- Rear block of a milling spindle: houses the tool-release piston, takes 80 bar oil behind it and receives all services. It must pass a 120 mm bore.
- Datum: front face, z = 0.
- Plate in front: spigot 42 mm, 6 mm long. Its 5.2 mm service holes lie on radius 53 at 11.25, 78.75, 180, 232.5, 258.75, 281.25, 315 and 348.75°; a ninth at 145° brings a probe's wires.
- Piston: head 42 mm, rod 20 mm, rear stop at z 23.1. Coolant leakage leaves the rod's open end, at z 37.5 in running.
- Four M6 × 160 tie screws, radius 53, from 25°.
- Coolant tube on the axis: M22 × 1, pilot 23 mm.
- Rear connections: three M20 glands (radius 31; 206, 270, 333°), two M23 sockets (radius 45; 52, 137°), seven G1/8, two G1/4, M7 drain, M8 earth.
- 300 a year.

Oil pressure and crowding decide this block. It is turned from 42CrMo4, 119.6 mm across and 49 mm long, then drilled, tapped and honed.

At 80 bar the oil pushes with 8 MPa × 1,071 mm² = 8.6 kN, or 2.1 kN for each tie screw. Their heads are sunk 15 mm. Oil enters through a 5.2 mm drilling at radius 25 into a 48 mm groove, so it gets behind the piston even at its rear stop.

Between that groove and the lead holes the wall is 2.5 mm. Its hoop stress is about 8 × 24 / 2.5 = 77 MPa, low for this steel.

A rod seal at z 25.9 parts oil from coolant. Behind it a 37 mm gallery catches the leakage and opens into the M7 drain. The sockets get 20 mm through holes, so their wires can be drawn out for soldering. A recess in the front face leads the probe's wires into one of them.

CAD program (build123d, mm):

```python
"""Cylinder."""

from math import cos, inf, radians, sin, tan
from typing import NamedTuple
from build123d import *

EDGE = 0.4  # chamfer on turned edges


class Step(NamedTuple):
    """One length of a turned face, up to z = to: plain, tapering to d2, or threaded."""
    d: float
    to: float
    edges: tuple = (EDGE, EDGE)
    d2: float = 0
    pitch: float = 0


class Groove(NamedTuple):
    z: float  # its middle
    width: float
    d: float  # its floor


class Turned(NamedTuple):
    start: float
    outside: list
    inside: list
    grooves: list = []
    recesses: list = []  # grooves in the bore
    reliefs: list = []  # shallow ones with ramps, which let O-rings pass a cross hole


class Holes(NamedTuple):
    """Holes along the axis from the face at z, to the rear if depth is positive. kind: drill, flat, bore, ream, sink or gun."""
    name: str
    places: list
    z: float
    depth: float
    d: float
    kind: str = "drill"
    pitch: float = 0  # tapped to depth, and drilled three pitches further


def evenly(count, first=0):
    return [first + 360 * k / count for k in range(count)]


def ring(radius, *angles):
    return [(radius * cos(radians(a)), radius * sin(radians(a))) for a in angles]


def offsets(radius, angle, steps):
    """Places given as (outward, sideways) steps from a point on a circle."""
    return [tuple(Vector(radius + u, v).rotate(Axis.Z, angle))[:2] for u, v in steps]


BODY_D = 120
REAR_D = BODY_D - 0.4  # the rear sections pass through the head's bore first
CYLINDER_L = 49
SPIGOT_L = 6
WALL_R, PASSAGE_D = 53, 5.2
SEAL_AIR, WATER_IN, RETURN_AIR = 11.25, 78.75, -11.25
EXHAUST, COOLANT, WATER_OUT, REAR_OIL, FRONT_OIL = 180, 232.5, WATER_IN + 180, 281.25, 315
PROBE = 145  # the lead of the bearing probe, which ends in the hole of the signal socket
TO_NOSE = [SEAL_AIR, EXHAUST, COOLANT, FRONT_OIL, PROBE]
TO_HOUSING = TO_NOSE + [WATER_IN, WATER_OUT]
TO_REAR_SEAT = TO_HOUSING + [REAR_OIL]
TO_PLATE = [a for a in TO_REAR_SEAT if a != PROBE] + [RETURN_AIR]
POCKET_D = 8
SEAL_W, SEAL_DEEP = 2.65, 1.6  # groove for a cord of 2
RAMP = 18
POWER, SIGNAL = [206, 270, 333], [52, 137]  # angles of the glands and sockets
CABLE_HOLE = 9
TIE_SCREWS = ring(WALL_R, *evenly(4, 25))  # M6, through all rear sections
TIE_HEAD_DEEP = 15


def bore_seal(z, d):
    return Groove(z, SEAL_W, d + 2 * SEAL_DEEP)


def passages(z, depth, *angles, kind="drill"):
    return Holes("passages", ring(WALL_R, *angles), z, depth, PASSAGE_D, kind)


def cable_ways(places, front, rear, d=CABLE_HOLE):
    """Through holes with chamfered mouths."""
    mouth = d + 1.4
    return [Holes("cable ways", places, front, rear - front, d), *[Holes("cable way chamfers", places, z, way * mouth / 2, mouth, "sink") for z, way in ((front, 1), (rear, -1))]]


STOP_GAP = 0.1
RELEASE = 3.5 + STOP_GAP
PISTON_BACK = 4.5
ROD_D = 20
CYLINDER_D = 42
PISTON_HEAD_L = 8
BUFFER_L = 1
CYLINDER_DEEP = SPIGOT_L + RELEASE + PISTON_HEAD_L + BUFFER_L + PISTON_BACK
CYLINDER_SEAL = CYLINDER_DEEP + 2.8
GLAND_R = 31
G18, G14, M7 = (9.73, 0.907, 9), (13.16, 1.337, 13), (7, 1, 10)
PORT_R, LARGE_PORT_R, RELEASE_PORT, UNION_DRAIN, SOCKET_R, SOCKET_PITCH = 52, 49.5, ring(25, 100), ring(19.5, 152), 45, 19.8
AIR_PORTS, WATER_PORTS = ring(PORT_R, SEAL_AIR, RETURN_AIR, FRONT_OIL, REAR_OIL), ring(PORT_R, WATER_IN, WATER_OUT)
LARGE_PORTS, GLANDS, SOCKETS, EARTH = ring(LARGE_PORT_R, EXHAUST, COOLANT), ring(GLAND_R, *POWER), ring(SOCKET_R, *SIGNAL), ring(47, 98)
SOCKET_FEET = [(u * SOCKET_PITCH / 2, v * SOCKET_PITCH / 2) for u in (-1, 1) for v in (-1, 1)]
SOCKET_SCREWS = [place for a in SIGNAL for place in offsets(SOCKET_R, a, SOCKET_FEET)]
TUBE_THREAD, TUBE_THREAD_L, TUBE_PILOT_D, TUBE_PILOT_L, GALLERY_D, GALLERY_W = 22, 10, 23, 2.5, 37, 4
CYLINDER = Turned(0, [Step(REAR_D, CYLINDER_L, (EDGE, 0.8))],
                  [Step(CYLINDER_D, CYLINDER_DEEP, (0.8, 0)), Step(ROD_D, CYLINDER_L - TUBE_THREAD_L, (EDGE, 0)), Step(TUBE_THREAD, CYLINDER_L - TUBE_PILOT_L, (0, 0), pitch=1), Step(TUBE_PILOT_D, CYLINDER_L)], [],
                  [Groove(CYLINDER_DEEP - 1.5, 3, 48), bore_seal(CYLINDER_SEAL, ROD_D), Groove(CYLINDER_L - TUBE_THREAD_L - GALLERY_W / 2, GALLERY_W, GALLERY_D)])
CYLINDER_HOLES = [passages(0, CYLINDER_L - 10, *TO_PLATE), Holes("tie screw holes", TIE_SCREWS, 0, CYLINDER_L, 6.6), *cable_ways(GLANDS, 0, CYLINDER_L)[:2],
                  Holes("lead-in for the probe's wires", ring(WALL_R - 1, PROBE), 0, 12, POCKET_D, "flat"),  # it opens their passage into the socket's hole
                  Holes("socket holes", SOCKETS, CYLINDER_L, -CYLINDER_L, 20), Holes("counterbores", TIE_SCREWS, CYLINDER_L, -TIE_HEAD_DEEP, 10.5, "flat"),
                  Holes("ports G1/8", AIR_PORTS + WATER_PORTS + RELEASE_PORT, CYLINDER_L, -G18[2], G18[0], pitch=G18[1]),
                  Holes("ports G1/4", LARGE_PORTS, CYLINDER_L, -G14[2], G14[0], pitch=G14[1]), Holes("union drain M7 x 1", UNION_DRAIN, CYLINDER_L, -M7[2], M7[0], pitch=M7[1]),
                  Holes("release oil", RELEASE_PORT, CYLINDER_L, CYLINDER_DEEP - 2.5 - CYLINDER_L, PASSAGE_D),
                  Holes("gland threads M20 x 1.5", GLANDS, CYLINDER_L, -9.5, 20, pitch=1.5), Holes("earth M8", EARTH, CYLINDER_L, -12.5, 8, pitch=1.25),
                  Holes("M2.5 for the sockets", SOCKET_SCREWS, CYLINDER_L, -7, 2.5, pitch=0.45)]
UP = (Align.CENTER, Align.CENTER, Align.MIN)
TURNED_OVER = Rot(180, 0, 0)


def outline(start, steps, side):
    """(radius, z) along a stepped outside (side 1) or bore (side -1), with its proud corners chamfered."""
    points = []
    for before, step, after in zip([None, *steps], steps, [*steps[1:], None]):
        z, r0, r1 = before.to if before else start, step.d / 2, (step.d2 or step.d) / 2
        slope = (r1 - r0) / (step.to - z)
        rise = side * (r0 - (before.d2 or before.d) / 2) if before else inf
        fall = side * (r1 - after.d / 2) if after else inf
        c0, c1 = (max(0, min(edge, height)) for edge, height in zip(step.edges, (rise, fall)))
        points += [(r0 - side * c0, z), (r0 + slope * c0, z + c0), (r1 - slope * c1, step.to - c1), (r1 - side * c1, step.to)]
    return list(dict.fromkeys((round(r, 4), round(z, 4)) for r, z in points))


def ramped(groove):
    """(radius, z) along a relief in a bore, from 1 below its floor on one ramp to the same on the other."""
    return [(groove.d / 2 - below, groove.z + way * (groove.width / 2 + below / tan(radians(RAMP)))) for way, below in ((-1, 1), (-1, 0), (1, 0), (1, 1))]


def half_section(shape):
    with BuildSketch(Plane.XZ) as sketch:
        Polygon(*outline(shape.start, shape.outside, 1), *outline(shape.start, shape.inside, -1)[::-1], align=None)
        for grooves, side in ((shape.grooves, Align.MIN), (shape.recesses, Align.MAX)):
            for groove in grooves:
                with Locations((groove.d / 2, groove.z)):
                    Rectangle(BODY_D, groove.width, align=(side, Align.CENTER), mode=Mode.SUBTRACT)
        for groove in shape.reliefs:
            Polygon(*ramped(groove), align=None, mode=Mode.SUBTRACT)
    return sketch.sketch


def point_length(d, angle=140):
    return d / 2 / tan(radians(angle / 2))


def twist_drill(d, depth, angle=140):
    Cylinder(d / 2, depth, align=UP, mode=Mode.SUBTRACT)
    with Locations((0, 0, depth)):
        Cone(d / 2, 0, point_length(d, angle), align=UP, mode=Mode.SUBTRACT)


def drill(patterns):
    for holes in patterns:
        depth, way = abs(holes.depth), Rot() if holes.depth > 0 else TURNED_OVER
        with Locations(*[Pos(x, y, holes.z) * way for x, y in holes.places]):
            if holes.kind == "sink":
                Cone(holes.d / 2, 0, depth, align=UP, mode=Mode.SUBTRACT)
            elif holes.kind == "drill" and not holes.pitch:
                twist_drill(holes.d, depth)
            else:
                Cylinder(holes.d / 2, depth, align=UP, mode=Mode.SUBTRACT)
            if holes.pitch:
                twist_drill(core(holes.d, holes.pitch), depth + 3 * holes.pitch)


def core(d, pitch):
    """The stock drill for a thread."""
    return round(d - pitch + 0.001, 1)


def radial(angle, radius, z):
    return Rot(0, 0, angle) * Pos(radius, 0, z) * Rot(0, 90, 0)


def cross_drill(holes):
    for hole in holes:
        with Locations(radial(hole.angle, hole.outer, hole.z) * TURNED_OVER):
            twist_drill(hole.d, hole.outer - hole.inner, 118)
            if hole.thread:
                Cylinder(hole.thread / 2, hole.thread_depth, align=UP, mode=Mode.SUBTRACT)
            if hole.sink:
                Cone(hole.sink / 2, 0, hole.sink / 2, align=UP, mode=Mode.SUBTRACT)


def flats(across, low, high):
    with Locations((0, 0, low)), PolarLocations(across, 2, 90):
        Box(across, 2 * across, high - low, align=UP, mode=Mode.SUBTRACT)


shape = CYLINDER
holes = CYLINDER_HOLES
cross = ()
spanner = None

with BuildPart() as piece:
    revolve(half_section(shape), Axis.Z)
    drill(holes)
    cross_drill(cross)
    if spanner:
        flats(*spanner)

result = piece.part
```
